- **Job:** carry equipment without rack ears in one unit of a 19 inch rack, held by the front posts alone.
- **Datum:** rack centreline, front face of the posts, lower border of the unit.
- **Posts:** inner edges at 225 mm either side. M6 holes at 232.55 mm either side, 6.35 and 38.1 mm up.
- **Front panel space:** 482.6 x 43.65 mm, centred in the 44.45 mm unit.
- **Equipment:** up to 430 mm wide, 250 mm deep, 30 mm high, all within the unit. It runs warm, without a fan, and needs air from below.
- **Load:** 196 N, spread evenly; at most 1 mm of intrusion into the unit below. No collapse at twice that.
- **Limits:** 350 mm behind the posts; 3 kg.
- **Surroundings:** dry, indoors, beside satin black cabinets; handled by installers. Conducting parts are earthed through the rack.
- **Quantity:** 4,000 a year, at low cost.

Everything hangs from four screws in a panel 43.65 mm high, so the shelf is one folded blank with no joint at the posts. It is 2 mm S355MC sheet, a cold-forming grade that takes the tight folds: thinner ears would bend too far, and 3 mm sheet would break the 3 kg limit.

The walls fold up beside the equipment, 35.65 mm high from the deck's underside, and taper rearwards with the moment. A 5 mm heel carries each wall down beside the lower screw, which takes the pull. Lips folded down stiffen the deck's free edges and end 1 mm above the ears' feet, to leave room for sag.

Mounting slots of 9 x 7 mm absorb folding error across the rack. Fifteen diagonal slots let air through.

At 4,000 a year, turret punching and a press brake avoid a dedicated die. They ask for one inside radius, 2 mm, and flanges long enough to lie on the brake's die. Black powder coat finishes it; toothed washers under the screws bite through to earth it.

CAD program (CadQuery, mm):

```python
"""Shelf.

x = 0 is the rack's centreline. y = 0 is the ears' front face, 2 mm ahead of the posts' front face.
z = 0 is the ears' lower edge, 0.4 mm above the unit's lower border.
"""

import math

import cadquery as cq

T = 2
R = T                # inside radius of every fold
CORNER_R = 3         # free corners of ears, heels, lips and wall tips
RELIEF = T / 2       # a rear corner relief's reach past its folds, and its radius
PANEL_W = 482.6
PANEL_H = 43.65
HOLE_PITCH_X = 465.1
HOLE_PITCH_Z = 31.75
HOLE_L, HOLE_W = 9, 7
HEEL = 5             # wall carried down beside the lower screw, long enough to lie on the die
NOTCH_R = T          # round ends of the notch that frees the heel from the deck
WIDTH = 444          # over the walls: passes the 450 between the posts, and keeps the holes off the die
DEPTH = 300
DECK_Z = 8           # the deck's underside
SAG_ROOM = 1         # the lips end this far above the ears' feet
FRONT_LIP_W = 415    # the ears' feet are cut from the sheet beside it
LEVEL_L = 100        # the walls keep their full height this far back
TIP_H = 17           # and fall to this height, the least that lies on the die
VENT_L, VENT_W = 50, 6
VENT_ANGLE = 45
VENT_PITCH = 70
VENT_COLUMNS, VENT_ROWS = 5, 3
DECK_X = WIDTH / 2 - T - R
FRONT_Y = -T - R
REAR_Y = -DEPTH + T + R
WALL_Z = DECK_Z + T + R
LIP_Z = DECK_Z - R
EAR_X = WIDTH / 2 + R
HEEL_Y = FRONT_Y - HEEL
NOTCH_Y = HEEL_Y - 2 * NOTCH_R
REAR_LIP_W = 2 * (DECK_X - RELIEF)
TIP_Y = REAR_Y + RELIEF


def fold(centre, axis, start, length):
    """A quarter turn of sheet about axis, beginning at the direction start."""
    mid = math.sqrt(0.5)
    return (
        cq.Workplane(cq.Plane(origin=centre, xDir=start, normal=axis))
        .moveTo(R, 0)
        .lineTo(R + T, 0)
        .threePointArc(((R + T) * mid, (R + T) * mid), (0, R + T))
        .lineTo(0, R)
        .threePointArc((R * mid, R * mid), (R, 0))
        .close()
        .extrude(length)
    )


# Deck, notched for the heels and relieved at its rear corners
reliefs = (
    cq.Workplane("XY", origin=(0, 0, DECK_Z))
    .pushPoints([(-DECK_X, REAR_Y), (DECK_X, REAR_Y)])
    .circle(RELIEF)
    .extrude(T)
)
deck = (
    cq.Workplane("XY", origin=(0, 0, DECK_Z))
    .polyline([(-DECK_X, REAR_Y), (DECK_X, REAR_Y), (DECK_X, NOTCH_Y), (FRONT_LIP_W / 2, NOTCH_Y),
               (FRONT_LIP_W / 2, FRONT_Y), (-FRONT_LIP_W / 2, FRONT_Y),
               (-FRONT_LIP_W / 2, NOTCH_Y), (-DECK_X, NOTCH_Y)])
    .close()
    .extrude(T)
    .edges("|Z")
    .edges(cq.selectors.BoxSelector((-FRONT_LIP_W / 2 - 1, NOTCH_Y - 1, 0),
                                    (FRONT_LIP_W / 2 + 1, NOTCH_Y + 1, PANEL_H)))
    .fillet(NOTCH_R)
    .cut(reliefs)
)

# Side wall, folded up; it tapers as the bending moment falls, and its heel takes the lower screw's pull
wall_fold = fold((DECK_X, TIP_Y, WALL_Z), (0, 1, 0), (1, 0, 0), NOTCH_Y - TIP_Y)
wall = (
    cq.Workplane("YZ", origin=(WIDTH / 2 - T, 0, 0))
    .moveTo(FRONT_Y, 0)
    .lineTo(FRONT_Y, PANEL_H)
    .lineTo(-LEVEL_L, PANEL_H)
    .lineTo(TIP_Y, TIP_H)
    .lineTo(TIP_Y, WALL_Z)
    .lineTo(NOTCH_Y, WALL_Z)
    .threePointArc((HEEL_Y - NOTCH_R, WALL_Z + NOTCH_R), (HEEL_Y, WALL_Z))
    .lineTo(HEEL_Y, 0)
    .close()
    .extrude(T)
)
for y, z in ((TIP_Y, TIP_H), (HEEL_Y, 0)):
    corner = cq.selectors.NearestToPointSelector((WIDTH / 2 - T / 2, y, z))
    wall = wall.edges("|X").edges(corner).fillet(CORNER_R)

# Ear, folded outward, with its two mounting slots
ear_fold = fold((EAR_X, FRONT_Y, 0), (0, 0, 1), (0, 1, 0), PANEL_H)
slots = (
    cq.Workplane("XZ", origin=(HOLE_PITCH_X / 2, 0, PANEL_H / 2))
    .rarray(1, HOLE_PITCH_Z, 1, 2)
    .slot2D(HOLE_L, HOLE_W)
    .extrude(T)
)
ear = (
    cq.Workplane("XZ", origin=(EAR_X, 0, 0))
    .rect(PANEL_W / 2 - EAR_X, PANEL_H, centered=False)
    .extrude(T)
    .edges("|Y").edges(">X")
    .fillet(CORNER_R)
    .cut(slots)
)
side = wall_fold.union(wall).union(ear_fold).union(ear)

# Front and rear lips, folded down to stiffen the deck's free edges
shelf = deck.union(fold((-FRONT_LIP_W / 2, FRONT_Y, LIP_Z), (1, 0, 0), (0, 1, 0), FRONT_LIP_W))
shelf = shelf.union(fold((-REAR_LIP_W / 2, REAR_Y, LIP_Z), (1, 0, 0), (0, 0, 1), REAR_LIP_W))
for back, width in ((0, FRONT_LIP_W), (DEPTH - T, REAR_LIP_W)):
    lip = (
        cq.Workplane("XZ", origin=(0, -back, SAG_ROOM))
        .rect(width, LIP_Z - SAG_ROOM, centered=(True, False))
        .extrude(T)
        .edges("|Y").edges("<Z")
        .fillet(CORNER_R)
    )
    shelf = shelf.union(lip)

# Both sides
shelf = shelf.union(side).union(side.mirror("YZ"))

# Vents, all slanting the same way
vents = (
    cq.Workplane("XY", origin=(0, -DEPTH / 2, DECK_Z))
    .rarray(VENT_PITCH, VENT_PITCH, VENT_COLUMNS, VENT_ROWS)
    .slot2D(VENT_L, VENT_W, VENT_ANGLE)
    .extrude(T)
)

result = shelf.cut(vents)
```
